- Body of a small right-angle gearbox. It holds two crossing shafts in ball bearings and screws to a flat plate.
- Datum: the point on the plate below the crossing of the shaft axes. The axes lie 7.25 mm above it, leaving along +x and +y, and must cross within 0.03 mm.
- Each shaft has two bearings, 11 mm outside and 4 mm wide, with flanges 12.6 × 0.8 mm. The flanges seat 13.5 mm and 22.5 mm from the datum, facing away from each other.
- Tapped M3 holes in the plate: (18, 18), (-9, 18) and (18, -9). The socket screws enter from above, with heads 5.5 mm across and 3 mm high that must not stand proud.
- A 14 mm gear turns on each axis, between the crossing and 12.7 mm out.
- Load: up to 112 N radially on a bearing, and 50 N along a shaft.
- At most 16 mm high and 20 g.
- Dry indoor use, bare hands.
- 1,500 a year.

The flange seats fix a wall 9 mm thick on each shaft, and the screws sit in the same two walls, so the block is an L with the corner open for the gears. Each leg is 36 mm long, ending 4.5 mm beyond its last hole centre.

I mill it from 6061-T6 bar. Its 5.8 cm³ weighs 16 g, where steel would weigh 46 g. At 1,500 a year a casting die would not pay. Tumbling and anodising finish it for handling, with the seats masked.

Each leg has one straight bore of 10.995 mm, so its two bearings are in line and lightly pressed. A 0.2 mm chamfer leads them in. The height of 14.5 mm leaves 1.75 mm of metal above and below the bore.

The 3.4 mm screw holes have counterbores 7 mm across and 3.2 mm deep, which sink the heads and leave 1 mm of wall at the sides. The two bores are cut in separate set-ups, so the 0.03 mm crossing has to be checked.

The model, in CadQuery:

```python
"""Block. The origin is its outside corner, on the plate; the brief's datum lies at (-22.5, -22.5, 0)."""

import cadquery as cq

LEG = 36
LEG_T = 9
HEIGHT = 14.5
CORNER_R = 1  # outside corner
EDGE = 0.2  # edge break
EDGE_RUNOUT = 3.5  # the edge break begins to fade this far from the inside corner
HOLE_D = 3.4  # clearance for ISO 4762 M3 socket screws
CBORE_D = 7
CBORE_DEPTH = 3.2
CBORE_R = 0.5  # blend at the floor
HOLE_IN = LEG_T / 2
HOLES = [(-HOLE_IN, -HOLE_IN), (HOLE_IN - LEG, -HOLE_IN), (-HOLE_IN, HOLE_IN - LEG)]
AXIS_AT = (LEG + LEG_T) / 2  # each shaft is centred on the inner face of its leg
AXIS_Z = HEIGHT / 2
BEARING_D = 11
SEAT_D = BEARING_D - 0.005  # K6 for the MF115 outer rings: tighter would pinch the balls

block = (
    cq.Workplane("XY")
    .polyline([(0, 0), (-LEG, 0), (-LEG, -LEG_T), (-LEG_T, -LEG_T), (-LEG_T, -LEG), (0, -LEG)])
    .close()
    .extrude(HEIGHT)
    .edges("|Z and (<X or <Y)")
    .chamfer(EDGE)
    .edges("|Z and >X and >Y")
    .fillet(CORNER_R)
    .edges(cq.selectors.NearestToPointSelector((-LEG_T, -LEG_T, HEIGHT / 2)))
    .fillet(EDGE_RUNOUT)
)
block = (
    block.faces(">Z")
    .workplane(origin=(0, 0, 0))
    .pushPoints(HOLES)
    .cboreHole(HOLE_D, CBORE_D, CBORE_DEPTH)
)
block = (
    block.edges("%CIRCLE")
    .filter(lambda e: abs(e.Center().z - (HEIGHT - CBORE_DEPTH)) < 0.001 and abs(2 * e.radius() - CBORE_D) < 0.001)
    .fillet(CBORE_R)
)
block = block.faces("<Z or >Z").edges().chamfer(EDGE)

# the inside corner is sharp
block = block.cut(
    cq.Workplane("XY").box(LEG, LEG, HEIGHT, centered=False).translate((-LEG_T - LEG, -LEG_T - LEG, 0))
)

left_seat = cq.Workplane("XZ", origin=(-AXIS_AT, 0, AXIS_Z)).circle(SEAT_D / 2).extrude(LEG_T)
right_seat = cq.Workplane("YZ", origin=(0, -AXIS_AT, AXIS_Z)).circle(SEAT_D / 2).extrude(-LEG_T)
block = block.cut(left_seat).cut(right_seat)
block = block.edges("%CIRCLE").filter(lambda e: abs(2 * e.radius() - SEAT_D) < 0.001).chamfer(EDGE)

result = block
```
